- Purpose: a dark cover in a floor robot's bumper that hides infrared sensors and lets their light through.
- Datum: the robot's upright axis and the floor, mm; bearings from straight ahead.
- The bumper's wall is 2.6 thick. Its outer radius is 174.7 at Z 36 and 174.9 at Z 61.5.
- The opening spans ±53.5° and Z 36 to 61.5. A seat may be sunk round it, if at least 1 of wall remains.
- Sensor hoods behind it reach radius 173.0, between Z 37.6 and 48.3.
- A rub strip ends below at Z 33; a rim starts above at Z 67.
- The outside must be flush, so that nothing catches.
- The robot weighs 3.25 kg full and drives at 0.23 m/s, so a knock carries 0.09 J.
- Yearly need: 50,000.

Between the skin and the sensor hoods there is 1.7 mm. A 1.5 mm window fits with 0.2 mm to spare, and a seat of that depth leaves 1.1 mm of bumper wall behind its edge.

I choose polycarbonate in a dark grade that is clear to infrared. It is tough enough for knocks, and moulds to a curve.

The window overlaps the opening by 1.4 mm all round, for glue, with 0.1 mm of play in its seat. Its outer face follows the bumper, including the 0.6° lean, so it lies flush.

It wraps through 108°, about 330 mm. Cut parallel to the pull, the ends would meet the skin at a sharp slant and leave feather edges. I make them radial, so they stand square to the skin. The corners are rounded to 3.4 mm.

CAD program (build123d, mm):

```python
"""Front window, turned for drawing: Z points straight ahead, X to the robot's left and Y up; the origin stays on the robot's axis, at the floor."""

from math import cos, degrees, radians, sin, tan
from build123d import *

DRAFT, RIB_DRAFT = 1, 0.6
BODY_R = 175
SKIRT_Z = 22
RIM_Z = 67
WINDOW_Z, WINDOW_T = (34.5, 63), 1.5
FRONT_WINDOW, SIDE_WINDOW = (0, -54, 54), (-90, 14.6, 98.4)  # the bearing it is drawn along, and its ends: as bearings, and along X


def polar(radius, angle, centre=(0, 0)):
    return centre[0] + radius * cos(radians(angle)), centre[1] + radius * sin(radians(angle))


def rect(x0, x1, y0, y1, corner=0):
    with BuildSketch() as sketch:
        with Locations(((x0 + x1) / 2, (y0 + y1) / 2)):
            size = abs(x1 - x0), abs(y1 - y0)
            RectangleRounded(*size, corner) if corner else Rectangle(*size)
    return sketch.face()


def outline(*points):
    """A closed sketch through corners (u, v); a corner (u, v, r) is rounded to r."""
    with BuildSketch() as sketch:
        area = sum(a[0] * b[1] - a[1] * b[0] for a, b in zip(points, points[1:] + points[:1]))
        Polygon(*[p[:2] for p in (points if area > 0 else points[::-1])], align=None)
        for u, v, *radius in points:
            if radius:
                fillet(sketch.vertices().sort_by_distance((u, v, 0))[0], radius[0])
    return sketch.face()


def arc_band(r0, r1, a0, a1):
    with BuildSketch() as sketch:
        with BuildLine():
            for radius in (r0, r1):
                CenterArc((0, 0), radius, a0, a1 - a0)
            for angle in (a0, a1):
                Line(polar(r0, angle), polar(r1, angle))
        make_face()
    return sketch.face()


def prism(sketch, z0, z1, draft=DRAFT, on=Plane.XY):
    """The sketch extruded from z0 to z1 above a plane; it narrows by the draft on its way."""
    solids = []
    for face in sketch if isinstance(sketch, list) else [sketch]:
        solid = Solid.extrude(Pos(0, 0, z0) * face, (0, 0, z1 - z0))
        if draft:
            flanks = [f for f in solid.faces() if abs(f.normal_at().Z) < 0.5]
            solid = solid.draft(flanks, Plane((0, 0, z0), z_dir=(0, 0, z1 - z0)), draft)
        solids.append(on * solid)
    return solids


def lathe(profile, at=(0, 0), start=0, end=360):
    """A profile in (radius, z) revolved about an upright axis."""
    return Pos(*at) * Rot(0, 0, start) * Solid.revolve(Plane.XZ * profile, end - start, Axis.Z)


def trim(solids):
    add(solids, mode=Mode.INTERSECT)


def facing(angle, at=(0, 0, 0)):
    """An upright sketch plane that looks outward at this bearing: u runs anticlockwise, v up."""
    return Plane(at, x_dir=polar(1, angle + 90), z_dir=polar(1, angle))


def side_radius(z):
    return BODY_R - (RIM_Z - z) * tan(radians(RIB_DRAFT))


def skin(outer, inner, z0=SKIRT_Z, z1=RIM_Z, start=0, end=360):
    """The layer of the body's side between two depths; the side narrows downward."""
    return lathe(outline(*[(side_radius(z) - depth, z) for depth, z in ((outer, z0), (outer, z1), (inner, z1), (inner, z0))]), start=start, end=end)


def radial(bearing):
    """Turns what lies at this bearing so that outward is +Z."""
    return facing(bearing).location.inverse()


def window_shape(window, inset=0):
    """The window's outline drawn outward: the side one along its bearing, the wide front one as a fan, whose ends meet the skin squarely."""
    bearing, first, last = window
    low, high, corner = WINDOW_Z[0] + inset, WINDOW_Z[1] - inset, 3.5 - inset
    if window is SIDE_WINDOW:
        return prism(rect(first + inset, last - inset, low, high, corner), 90, 200, 0, facing(bearing))[0]
    narrower = degrees(inset / BODY_R)
    fan = prism(arc_band(150, 200, first + narrower, last - narrower), low, high, 0)[0]
    return fan.fillet(corner, fan.edges().filter_by(GeomType.LINE) - fan.edges().filter_by(Axis.Z))


place = FRONT_WINDOW

bearing = place[0]
with BuildPart() as part:
    add(radial(bearing) * skin(0, WINDOW_T, start=bearing - 70, end=bearing + 70))
    trim(radial(bearing) * window_shape(place, 0.1))

result = part.part
```
